The miner carries his lamp by this piece, hangs it over a belt or a bar up to 40 mm thick, or drives it into a timber prop. It must do all three without loose parts.

It hangs from a steel eye on top of the lamp. The eye is a ring of 5.5 mm round section with a 10.5 mm opening, its centre 11 mm above the crown of a domed roof 84.5 mm across. The connection must swing freely and never come off. When let go, the piece may fall against the roof's edge.

The greatest pull is 150 N, about ten times the lamp's weight, and it must not bend the piece for good. Expect knocks, mud and water. One per lamp, 8,000 lamps a year.

Carrying, hanging and spiking can all be done by one bent rod. I take 5.5 mm cold drawn S355, which yields at 520 MPa, and paint it.

The main bend has a 30 mm centre-line radius, and the hook is about 48 mm wide inside at its narrowest, enough for the 40 mm bar. The load line runs about 30 mm from the back of the bend. That gives 150 × 30 / 16.3 mm³ = 276 MPa, or about 300 MPa with direct pull and curvature.

The free end is a spike, tapered over 11 mm to a 0.6 mm tip radius, for driving into timber. The other end curls into a loop of about 8 mm centre-line radius. Its 5.5 mm rod passes the eye's 10.5 mm opening with 5 mm to spare, so it swings freely. The rod is bent with the loop open, pointed, and the loop closed through the eye, so nothing can come undone.

CAD program (CadQuery, mm):

```python
"""Hook, drawn from the tip of its spike at the origin, with the main bend down: the other way up from how it hangs."""

import cadquery as cq

ROD_D = 5.5
SPIKE_L, SPIKE_TIP_R = 11, 0.6
HOOK = [(SPIKE_L, 0, 42, 10), (3, 180, 40, 10), (17.5, 180, 130, 30), (0, 0, 60, 24), (24, 180, 52, 20), (32, 0, 0, 0)]
LOOP = [(0, -115, 60, 7), (0, 180, 160, 8), (0, 0, 135, 8), (1.5, 0, 0, 0)]


def bent(rows):
    """The centre line of a rod that starts downward at the origin."""
    at, edges = cq.Location(), []
    for straight, turn, angle, radius in rows:
        end = at * cq.Location((0, 0, -straight))
        if straight:
            edges.append(cq.Edge.makeLine(cq.Vector(at.toTuple()[0]), cq.Vector(end.toTuple()[0])))
        at = end * cq.Location((0, 0, 0), (0, 0, 1), -turn)
        if angle:
            arc = [
                at * cq.Location((radius, 0, 0), (0, 1, 0), -angle * share) * cq.Location((-radius, 0, 0))
                for share in (0, 0.5, 1)
            ]
            edges.append(cq.Edge.makeThreePointArc(*[cq.Vector(place.toTuple()[0]) for place in arc]))
            at = arc[-1]
    return cq.Wire.assembleEdges(edges)


path = bent(HOOK + LOOP)
spike = (
    cq.Workplane("XZ")
    .polyline([(SPIKE_TIP_R, 0), (ROD_D, 0), (ROD_D, -SPIKE_L), (ROD_D / 2, -SPIKE_L)])
    .close()
    .revolve(360, (0, 0, 0), (0, 1, 0))
)

result = cq.Workplane("XY").circle(ROD_D / 2).sweep(path, transition="transformed").cut(spike)
```
